A motor's stator ring is closed from twelve separate teeth. Each tooth is a stack of identical flat pieces, wound before the ring is closed. Radii are from the motor's axis.
- The stack is 44 mm long. Peak torque on the whole ring is 23.3 N m.
- A frame bored to 119.9 mm is shrunk on the ring with 0.1 mm of interference.
- A ten-pole rotor of 36 mm radius turns inside at up to 3,000 rpm, with a 0.6 mm gap.
- Each tooth carries 39 turns of 1.2 mm wire between radii 39 and 52.
- Neighbouring teeth must locate each other radially.
- On two opposite teeth, a 3 mm pin centred at radius 57.4 on the tooth's centre line keys the ring.
- An end cap's 1.9 mm peg enters at radius 52.9 on the same line.
- About 21 million pieces a year.

Five pole pairs at 3,000 rpm give 250 Hz, so the stack is laminated: 88 sheets of 0.5 mm electrical steel. At 21 million a year they are stamped, and one outline must serve every tooth. The pin's notch is therefore in all of them.

The tooth is 12.5 mm wide. Beside it, between radii 39 and 52, lie about (45.5 × tan 15° − 6.25) × 13 = 77 mm². The wire takes 39 × 1.2² = 56 mm², which leaves room for insulation. The tip widens to 15.6 mm and leaves a 3.4 mm slot opening.

The slot's floor is straight, so the coil lies flat on it. The price is a yoke that thins from 7.5 mm to 5.65 mm at the joint, where the flux is about a tenth denser than in the tooth.

A round tongue of 1 mm radius on one edge enters a groove in the next tooth. Notch and peg hole lie on the centre line, where the tooth's root adds steel; 2 mm remain between them.

CAD program (build123d, mm):

```python
"""Stator sheet. One tooth's lamination: a tongue on one edge lies in the groove of the next; on two of the teeth, the notch in the back takes a pin of the frame.
The hole takes the stacking fixture's rod, and then the insulators' pegs."""

import math
from build123d import *

TEETH = 12
SHEET_T = 0.5
STATOR_R = 60
BORE_R = 36.6
PIN_D = 3
PIN_R = 57.4
TOOTH_W, YOKE_X, TIP_ROOT_X, TIP = 12.5, 52.5, 38.6, (37, 7.8)
TONGUE_R, TONGUE_AT, PEG_X, PEG_HOLE = 1, 57.3, 52.9, 2
CUT = Mode.SUBTRACT


def slope(length, degrees):
    return length * math.tan(math.radians(degrees))


def polar(radius, degrees):
    return radius * math.cos(math.radians(degrees)), radius * math.sin(math.radians(degrees))


half = 180 / TEETH
bore_x = math.sqrt(BORE_R**2 - TIP[1] ** 2)
side = [(bore_x, TIP[1]), TIP, (TIP_ROOT_X, TOOTH_W / 2), (YOKE_X, TOOTH_W / 2), (YOKE_X, slope(YOKE_X, half)), polar(STATOR_R, half)]
other = [(x, -y) for x, y in side]
with BuildPart() as sheet:
    with BuildSketch():
        with BuildLine():
            Polyline(*side)
            ThreePointArc(side[-1], (STATOR_R, 0), other[-1])
            Polyline(*other)
            ThreePointArc(side[0], (BORE_R, 0), other[0])
        make_face()
        with Locations(polar(TONGUE_AT, half)):
            Circle(TONGUE_R)
        with Locations(polar(TONGUE_AT, -half)):
            Circle(TONGUE_R, mode=CUT)
        with Locations((STATOR_R, 0)):
            SlotCenterToCenter(2 * (STATOR_R - PIN_R), PIN_D, mode=CUT)
        with Locations((PEG_X, 0)):
            Circle(PEG_HOLE / 2, mode=CUT)
    extrude(amount=SHEET_T)

result = sheet.part
```
